The robot's face is an 8 inch display behind a dark, glossy front. When the display is off, visitors should see no frame or screws. Please design that front.

Datum is the head's tilt axis, on the centre line. The display is 184 × 120 mm, centred 20 mm above it. The head's front is about 254 mm wide and reaches from 77 mm below to 133 above. It is curved to a radius of 340 mm about an upright axis, with its foremost line 104 mm ahead of the tilt axis, and the head's rim will be rebated to whatever outline you choose. A camera surround, 104 × 40 mm with fully round ends, is centred 106 mm up and must stay uncovered.

It will be touched and wiped daily. We need 30 a year, and there is no money for a mould.

Smoked acrylic hides the display's frame and still lets the lit picture through. The head's front is curved one way only, so no mould is needed: the outline is unrolled, laser-cut flat from 3 mm sheet, then bent hot over a drum to the 340 mm radius. Over this width the curve is about 21 mm deep, too much to force cold without leaving stress in the sheet. To end up 238 mm wide as seen from the front, the flat blank is cut about 242 wide. Cast acrylic shrinks by up to about 2% when it is first heated, nearly 5 mm here, so the sheet is heated through once before it is cut.

The outline is an arch on a flat foot, 238 mm wide, from 60 below the axis to about 100 above. That covers the display by 20 mm below and 27 at mid-height, but by only about 1.5 at its upper corners, and leaves a border of the head's rim all round for the rebate and glue. The lower corners have a 30 mm radius.

At the top a notch follows the camera surround with 0.6 mm of gap at the face. The surround runs straight back, but the notch's edges stand square to the bent sheet, so only about 0.15 is left at the back of its upper ends; file the back edge there if it touches. There are no holes, so nothing interrupts the surface and no crack can start from a screw.

The part in FreeCAD (millimetres):

```python
"""Visor."""

import FreeCAD as App
import Part
from FreeCAD import Vector

FACE_FRONT, FACE_R = -104, 340  # the face is curved about an upright axis
VISOR_W, VISOR_FOOT, VISOR_TOP, VISOR_WIDEST, VISOR_CORNER, VISOR_T = 238, -60, 110, 10, 30, 3
BROW_W = 104
BROW_H = 40
BROW_Z = 106
SIDES = (1, -1)


def arc(a, b, c):
    """An edge through three points in x, z."""
    return Part.Arc(*[Vector(x, 0, z) for x, z in (a, b, c)]).toShape()


def line(a, b):
    """A straight edge between two points in x, z."""
    return Part.LineSegment(Vector(a[0], 0, a[1]), Vector(b[0], 0, b[1])).toShape()


def from_front(edges, start, end):
    """A prism along y behind an outline in x, z."""
    outline = Part.Face(Part.Wire(edges))
    return outline.translated(Vector(0, start, 0)).extrude(Vector(0, end - start, 0))


def face_drum(depth):
    """All that lies so far behind the face."""
    return Part.makeCylinder(FACE_R - depth, 400, Vector(0, FACE_FRONT + FACE_R, -200))


def visor_outline():
    """x, z: an arch on a flat foot."""
    half, foot, top = VISOR_W / 2, VISOR_FOOT, VISOR_TOP
    right, left = [
        [
            (side * (half - 6), foot),
            (side * (half - 1.5), (foot + VISOR_WIDEST) / 2),
            (side * half, VISOR_WIDEST + 8),
            (side * (half - 15), 68),
            (side * 54, top - 10),
        ]
        for side in SIDES
    ]
    return [
        arc(right[0], right[1], right[2]),
        arc(right[2], right[3], right[4]),
        arc(right[4], (0, top), left[4]),
        arc(left[4], left[3], left[2]),
        arc(left[2], left[1], left[0]),
        line(left[0], right[0]),
    ]


def brow_outline(grow=0):
    """x, z: a level slot."""
    x, r = (BROW_W - BROW_H) / 2, BROW_H / 2 + grow
    return [
        line((-x, BROW_Z - r), (x, BROW_Z - r)),
        arc((x, BROW_Z - r), (x + r, BROW_Z), (x, BROW_Z + r)),
        line((x, BROW_Z + r), (-x, BROW_Z + r)),
        arc((-x, BROW_Z + r), (-x - r, BROW_Z), (-x, BROW_Z - r)),
    ]


def visor_trim(start, end):
    """The visor's prism with round foot corners, clear of the brow."""
    prism = from_front(visor_outline(), start, end)
    corners = [e for e in prism.Edges if e.BoundBox.YLength > 1 and e.CenterOfMass.z < VISOR_FOOT + 1]
    prism = prism.makeFillet(VISOR_CORNER, corners)
    return prism.cut(from_front(brow_outline(0.6), start - 1, end + 1))


front = max(face_drum(0).common(visor_trim(-120, -50)).Faces, key=lambda f: f.Area)
visor = front.makeOffsetShape(-VISOR_T, 0.001, fill=True)

result = visor
Part.show(result)
```
